Behind three planet gears in a robot joint, a plate must support the rear ends of their 8 mm pins, each with up to 740 N, and tie together three carrier posts of 71 mm outside diameter. From the posts' end face and the joint's axis, the pins stand on a 54 mm circle at 0°, 120° and 240° and reach 3.5 mm past that face, and hardened shims of 14 mm outside diameter run against it round them; each post, at 60°, 180° and 300°, has a 3 mm dowel at 26 mm radius and two M3 screw holes at 31.5 mm radius, 7.5° either side. A 20 mm rotor boss turns in the middle, and a fixed shield lies 4.5 mm behind the posts; 1,000 plates a year.

This is a flat ring that keeps the pins from hanging from one end. I turn it from 7075 tube to 71 mm outside and 3.5 mm thick. Less the chamfers of pin and hole, a pin then presses on the metal with 740 / (8 x 2.7) = 34 MPa, and 1 mm remains to the shield.

The 40 mm bore is as large as the shims allow: their inner edges lie at 27 - 7 = 20 mm radius. It clears the rotor's boss easily and saves about 9 g against a 22 mm bore.

The six screws are countersunk 0.1 mm under the rear face, so no head can touch the shield. The countersinks use half of the thickness.

Pin seats are reamed to 7.98 mm for a tight fit. The dowel holes are 3.00 mm, a slip fit, so that the plate can come off while the dowels stay in the posts. All are reamed together with the carrier, which makes the two a matched pair.

CAD program (build123d, mm):

```python
"""Rear carrier plate. The joint's axis is z, pointing forward; the posts' end face is at z = 39.3 and the plate's rear face at z = 35.8."""

from math import cos, radians, sin
from build123d import *

EDGE = 0.3
PRESS = 0.02
CLEAR = {2: 2.4, 2.5: 2.9, 3: 3.4}  # clearance holes
CSK_D = {2.5: 5.6, 3: 6.72}  # ISO 10642 heads
SINK = 0.1  # countersunk heads lie this far under the surface
CROSS = (70, 86, 8)  # CRBS 708 V: full set of crossed rollers, one-piece rings, 13.6 kN static
NEEDLE = (8, 12, 12)  # HK0812
Z_CROSS_FRONT = 65.5
Z_CROSS_REAR = Z_CROSS_FRONT - CROSS[2]
CLAMP_T = 4
MODULE = 1
SUN_TEETH = 12
PLANET_TEETH = 42
PLANETS = 3
PIN_R = MODULE * (SUN_TEETH + PLANET_TEETH) / 2
FACE_W, END_PLAY = 13, 0.2
SHIM = (8.1, 14, 0.5)  # DIN 988
Z_CARRIER = Z_CROSS_REAR - CLAMP_T
Z_POST = Z_CARRIER - FACE_W - 2 * SHIM[2] - END_PLAY
BACK_T, BACK_BORE = 3.5, 40
Z_BACK = Z_POST - BACK_T
PIN_SEAT_D = NEEDLE[0] - PRESS
CARRIER_D = 71
POST_SCREW_R = 31.5
POST_SCREW_SPREAD = 7.5
POST_DOWEL_R = 26
DOWEL_D = 3


def polar(r, angle):
    return r * cos(radians(angle)), r * sin(radians(angle))


def circle_of(r, count, start=0):
    return [polar(r, start + 360 * k / count) for k in range(count)]


PIN_AT = circle_of(PIN_R, PLANETS)
POST_ANGLES = [360 * (k + 0.5) / PLANETS for k in range(PLANETS)]
POST_SCREW_AT = [polar(POST_SCREW_R, a + side * POST_SCREW_SPREAD) for a in POST_ANGLES for side in (-1, 1)]
POST_DOWEL_AT = [polar(POST_DOWEL_R, a) for a in POST_ANGLES]


def chamfered(points):
    """Corners (r, z), where (r, z, c) stands for one with a chamfer c."""
    out = []
    for k, (r, z, *c) in enumerate(points):
        here = Vector(r, z)
        for other in (points[k - 1], points[(k + 1) % len(points)]) if c else ():
            end = here + (Vector(*other[:2]) - here).normalized() * c[0]
            out.append((round(end.X, 4), round(end.Y, 4)))
        out += [] if c else [(r, z)]
    return out


def section(points):
    """The half section of a turned piece, ready to revolve."""
    with BuildSketch(Plane.XZ) as sketch:
        with BuildLine():
            Polyline(*chamfered(points), close=True)
        make_face()
    return sketch.sketch


def from_rear(points, z):
    return [Pos(x, y, z) * Rot(180, 0, 0) for x, y in points]


def from_front(points, z):
    return [Pos(x, y, z) for x, y in points]


BACK_OUTSIDE = [(CARRIER_D / 2, Z_BACK, EDGE), (CARRIER_D / 2, Z_POST, EDGE)]
BACK_INSIDE = [(BACK_BORE / 2, Z_POST, EDGE), (BACK_BORE / 2, Z_BACK, EDGE)]

with BuildPart() as plate:
    revolve(section(BACK_OUTSIDE + BACK_INSIDE), Axis.Z)
    for points, d in ((PIN_AT, PIN_SEAT_D), (POST_DOWEL_AT, DOWEL_D)):
        with Locations(*from_front(points, Z_POST)):
            CounterSinkHole(d / 2, d / 2 + 0.2, BACK_T, 90)
    with Locations(*from_rear(POST_SCREW_AT, Z_BACK)):
        CounterSinkHole(CLEAR[3] / 2, CSK_D[3] / 2 + SINK, BACK_T, 90)

result = plate.part
```
